- Lower half of the gearbox in a small robot floor cleaner. The body also hangs on it: a swivelling wheel unit pushes up under its floor, through a ring of 14 to 16 mm diameter, with up to 100 N when somebody leans on the machine.
- Datum: swivel axis, on the underside; x runs along the motor, heights go up.
- Wheel well below: 36.66 mm bore, concentric.
- Body posts for 2.2 mm screws at (10.3, 21.9) and (-10.3, -21.9), tops at 0.
- Drive shaft on the axis: 3 mm, 160 rpm. Its gear, 14.7 mm across, starts at 3.5.
- Second shaft at (9.5, -3.1): 2 mm, 375 rpm, foot at 0. Its gear starts at 3.5 as a pinion 7.3 mm across, and is 15 mm across from 7.55 up.
- Motor: 20.1 wide, 15.1 high, 25 long, lying flat. Axis at y = 6.4, height 9.05; face at x = 19; front boss 6.1, rear boss 10, with a terminal 6.6 to each side of the axis. The worm on its shaft is 6 mm across and ends at x = 6.8.
- A cover closes it at 13.
- 200,000 a year, greased for life.

Because the shafts run straight in this part, I mould it in acetal, which slides well on greased steel. Two bosses with 3.2 and 2.2 mm bores, 3.3 mm long, are the lower bearings. No bushes are needed.

The hard case is the 100 N from below. The floor is 1.5 mm thick, and the load leaves through two ears, 50 N each, or a third more on one if the ring is loaded at its edge. It is about 11 mm from gear-room wall to screw. The floor alone, 9 mm wide where the ears leave its round edge 4.2 mm from the screws, would see 50 × 4.2 / 3.4 = 62 MPa, about where acetal yields. Two ribs, 1.2 mm thick and 4 mm high, raise the section to about 16 mm³, which gives 550 / 16 = 34 MPa even at the gear-room wall, and about 46 MPa with the load at the ring's edge.

A shallow ring under the floor, 36.4 mm across, centres the case in the well.

The motor drops into its pocket from above with 0.15 mm play. Its front boss lies in an open fork and its rear boss in a gap, so both are open at the top and the mould needs no slide.

CAD program (FreeCAD, mm):

```python
"""Gear case. Heights count from the ground here, so the underside is at z = 19; the swivel axis stands at x = -9.5, y = -6.4."""

import math
import FreeCAD as App
import Part
from FreeCAD import Vector

WALL = 1.5
DRAFT = 1.0  # degrees, on the bearing bosses and the motor's rear gap
RIB_DRAFT = 0.6  # degrees, on walls, ribs, screw posts and their pilot holes
PLAY = 0.2  # of the motor's front boss in its fork, on the diameter
LEAD_IN = 0.3
MOTOR_PLAY = 0.15  # round a motor's can
RUN_D = 2.2  # moulded bore that a shaft turns in
JOURNAL_RUN_D = 3.2
PILOT_D = 1.7
CLEAR_D = 2.4
POST_D = 4.8
TURRET_AT, WELL_D, WELL_TOP = (0, 56), 37, 19
MODULE = 0.5
WORM_D = 5
WORM_WHEEL_TEETH, WORM_PINION_TEETH, DRIVE_TEETH, OUTPUT_TEETH = 28, 12, 28, 24
OUTPUT_X = MODULE * OUTPUT_TEETH / 2
OUTPUT_Y = TURRET_AT[1] - math.sqrt((MODULE * (WORM_PINION_TEETH + DRIVE_TEETH) / 2) ** 2 - OUTPUT_X**2)
WORM_CENTRES = (WORM_D + MODULE * WORM_WHEEL_TEETH) / 2
MOTOR_ANGLE = -35
MOTOR_FACE = 9.5
Z = Vector(0, 0, 1)
GEARBOX = App.Placement(Vector(OUTPUT_X, OUTPUT_Y, 0), App.Rotation(Z, MOTOR_ANGLE)) * App.Placement(Vector(0, WORM_CENTRES, 0), App.Rotation())
GEAR_ROOM_X, GEAR_ROOM_Y, GEAR_ROOM_CORNER = -17.7, (-19.7, 4), 6.5
CASE_FLOOR = WELL_TOP + WALL
CASE_TOP = 32
CASE_BEARING_TOP = 22.3
COVER_SCREWS = [(12, 13.4), (20, -13.4), (-20.6, -4)]
MOUNT_SCREWS, EAR_W, EAR_RIB = [(21, 68), (-21, 44)], 9, (1.2, 4)
MOTOR_D = 20.1
MOTOR_FLATS = 15.1
MOTOR_L = 25
MOTOR_TAB_X = 6.6
MOTOR_BOSS_D = 6.1
MOTOR_REAR_D = 10
WORM_Z = CASE_FLOOR + MOTOR_FLATS / 2
CREASE = 0.01  # radius at the foot of the walls' re-entrant corners; the draft widens it upward


def lean(height, angle=RIB_DRAFT):
    """How far a drafted face moves over that height."""
    return abs(height) * math.tan(math.radians(angle))


def in_gearbox(x, y):
    """A place on the base, in the gearbox's frame."""
    return GEARBOX.inverse().multVec(Vector(x, y, 0))


def drafted(wide, narrow):
    """A solid between the outline where it is widest and the one where it is narrowest."""
    return Part.makeLoft([wide, narrow], True, True)


def revolved(place, *profile):
    """Revolves a profile of (radius, height) points about the upright axis at a place."""
    points = [Vector(r, 0, z) for r, z in profile]
    solid = Part.Face(Part.makePolygon(points + points[:1])).revolve(Vector(0, 0, 0), Z, 360)
    return solid.translated(place)


def post(place, d, start, end, angle):
    """A round post of diameter d at its end, drafted wider toward its start."""
    return Part.makeCone(d / 2 + lean(end - start, angle), d / 2, end - start, place + Z * start)


def bore(place, d, mouth, end):
    """A straight hole with a lead-in at its mouth."""
    return revolved(place, (0, mouth), (d / 2 + LEAD_IN, mouth), (d / 2, mouth - LEAD_IN), (d / 2, end), (0, end))


def pilot(place, mouth, end):
    """The drafted hole that a tapping screw cuts its thread in."""
    r = PILOT_D / 2
    return revolved(place, (0, mouth), (r + LEAD_IN, mouth), (r, mouth - LEAD_IN), (r - lean(end - mouth), end), (0, end))


def outline(z, *corners):
    """A closed wire at height z with square corners (x, y, radius)."""
    bends, edges = [], []
    for i, (x, y, r) in enumerate(corners):
        before, after = corners[i - 1], corners[(i + 1) % len(corners)]
        p = Vector(x, y, z)
        back = (Vector(before[0], before[1], z) - p).normalize()
        on = (Vector(after[0], after[1], z) - p).normalize()
        bends.append((p + back * r, p + (back + on) * (r * (1 - math.sqrt(0.5))), p + on * r))
    for i, (start, middle, end) in enumerate(bends):
        if corners[i][2]:
            edges.append(Part.Arc(start, middle, end).toShape())
        edges.append(Part.makeLine(end, bends[(i + 1) % len(bends)][0]))
    return Part.Wire(edges)


def oblong(x0, x1, y0, y1, z):
    return outline(z, (x0, y0, 0), (x1, y0, 0), (x1, y1, 0), (x0, y1, 0))


def slot(a, b, width, z):
    """A slot's wire at height z, with its round ends centred on a and b."""
    along = (b - a).normalize() * (width / 2)
    side = Vector(-along.y, along.x, 0)
    a, b = a + Z * z, b + Z * z
    return Part.Wire([
        Part.makeLine(a - side, b - side),
        Part.Arc(b - side, b + along, b + side).toShape(),
        Part.makeLine(b + side, a + side),
        Part.Arc(a + side, a - along, a - side).toShape(),
    ])


def gear_room(grow, corner, z):
    x0, x1 = GEAR_ROOM_X - grow, MOTOR_FACE - WALL + grow
    y0, y1 = GEAR_ROOM_Y[0] - grow, GEAR_ROOM_Y[1] + grow
    return outline(z, (x0, y0, corner), (x1, y0, corner), (x1, y1, 0), (x0, y1, corner))


def case_outline(grow, crease, z):
    """The gearbox's plan: gear room and motor pocket with their walls."""
    x0, x1 = GEAR_ROOM_X - grow, MOTOR_FACE - WALL + grow
    y0, y1 = GEAR_ROOM_Y[0] - grow, GEAR_ROOM_Y[1] + grow
    motor_x0, motor_x1, motor_y = MOTOR_FACE - grow, MOTOR_FACE + MOTOR_L + grow, MOTOR_D / 2 + grow
    corner = GEAR_ROOM_CORNER + grow
    return outline(
        z,
        (x0, y0, corner),
        (x1, y0, corner),
        (x1, -motor_y, crease),
        (motor_x1, -motor_y, 0),
        (motor_x1, motor_y, 0),
        (motor_x0, motor_y, 0),
        (motor_x0, y1, crease),
        (x0, y1, corner),
    )


def motor_pocket(grow, z):
    return oblong(MOTOR_FACE - grow, MOTOR_FACE + MOTOR_L + grow, -MOTOR_D / 2 - grow, MOTOR_D / 2 + grow, z)


swivel, output = in_gearbox(*TURRET_AT), in_gearbox(OUTPUT_X, OUTPUT_Y)
mounts, opening = [in_gearbox(*p) for p in MOUNT_SCREWS], lean(CASE_TOP - CASE_FLOOR)
screws = [Vector(x, y, 0) for x, y in COVER_SCREWS]
seams = (-90, 90, 0)  # turn the round posts' seams into the walls
rib_t, rib_h = EAR_RIB
rib_top = CASE_FLOOR + rib_h

# floor
grow = WALL + 0.3
floor = Part.Face(gear_room(grow, GEAR_ROOM_CORNER + grow, WELL_TOP)).extrude(Z * WALL)
floor_parts = [
    Part.Face(motor_pocket(grow, WELL_TOP)).extrude(Z * WALL),
    Part.makeCylinder(WELL_D / 2 + WALL, WALL, swivel + Z * WELL_TOP),
]
for p, seam in zip(screws, seams):
    floor_parts.append(Part.makeCylinder((POST_D + 1) / 2, WALL, p + Z * WELL_TOP).rotated(p, Z, seam))
case = floor.multiFuse(floor_parts).removeSplitter()

# ribbed ears, by which the body hangs on the turret
bridge = drafted(
    slot(mounts[0], mounts[1], EAR_W, WELL_TOP),
    slot(mounts[0], mounts[1], EAR_W - 2 * lean(rib_top - WELL_TOP), rib_top),
)
trough_w = EAR_W - 2 * rib_t
trough = drafted(
    slot(mounts[0], mounts[1], trough_w, rib_top),
    slot(mounts[0], mounts[1], trough_w - 2 * lean(rib_h), CASE_FLOOR),
)
case = case.fuse(bridge).cut(trough)

# walls and screw posts
grow = WALL + 0.1
case = case.fuse(drafted(case_outline(grow, CREASE, CASE_FLOOR), case_outline(grow - opening, CREASE + opening, CASE_TOP)))
for p, seam in zip(screws, seams):
    case = case.fuse(post(p, POST_D, CASE_FLOOR, CASE_TOP, RIB_DRAFT).rotated(p, Z, seam))
for p in screws:
    case = case.cut(pilot(p, CASE_TOP, CASE_FLOOR))

# gear room and motor pocket
case = case.cut(drafted(gear_room(opening, GEAR_ROOM_CORNER, CASE_TOP), gear_room(0, GEAR_ROOM_CORNER - opening, CASE_FLOOR)))
case = case.cut(drafted(motor_pocket(opening + MOTOR_PLAY, CASE_TOP), motor_pocket(MOTOR_PLAY, CASE_FLOOR)))

# fork for the motor's boss
r = (MOTOR_BOSS_D + PLAY) / 2
x = MOTOR_FACE - WALL - 0.5
left, right = Vector(x, -r, WORM_Z), Vector(x, r, WORM_Z)
fork = Part.Wire([
    Part.Arc(left, Vector(x, 0, WORM_Z - r), right).toShape(),
    Part.makeLine(right, Vector(x, r + 0.3, CASE_TOP)),
    Part.makeLine(Vector(x, r + 0.3, CASE_TOP), Vector(x, -r - 0.3, CASE_TOP)),
    Part.makeLine(Vector(x, -r - 0.3, CASE_TOP), left),
])
case = case.cut(Part.Face(fork).extrude(Vector(WALL + 1, 0, 0)))

rear = MOTOR_FACE + MOTOR_L  # gap for its rear bearing and terminals
gap_y, gap_z = MOTOR_TAB_X + 1.6, WORM_Z - MOTOR_REAR_D / 2 - 0.4
inset = lean(CASE_TOP - gap_z, DRAFT)
case = case.cut(drafted(
    oblong(rear - 1, rear + 3, -gap_y, gap_y, CASE_TOP),
    oblong(rear - 1 + inset, rear + 3 - inset, -gap_y + inset, gap_y - inset, gap_z),
))

# pilot in the turret well
r = WELL_D / 2 - 0.3
case = case.fuse(revolved(swivel, (r - 1.2, WELL_TOP), (r, WELL_TOP), (r, WELL_TOP - 0.6), (r - LEAD_IN, WELL_TOP - 1), (r - 1.2, WELL_TOP - 1)))

for place, d in ((swivel, JOURNAL_RUN_D), (output, RUN_D)):  # the shafts' lower bearings
    case = case.fuse(post(place, d + 2.6, CASE_FLOOR, CASE_BEARING_TOP, DRAFT))
    case = case.cut(bore(place, d, CASE_BEARING_TOP, WELL_TOP))

for p in mounts:
    case = case.cut(Part.makeCylinder(CLEAR_D / 2, WALL, p + Z * WELL_TOP))

result = case.removeSplitter()
Part.show(result)
```
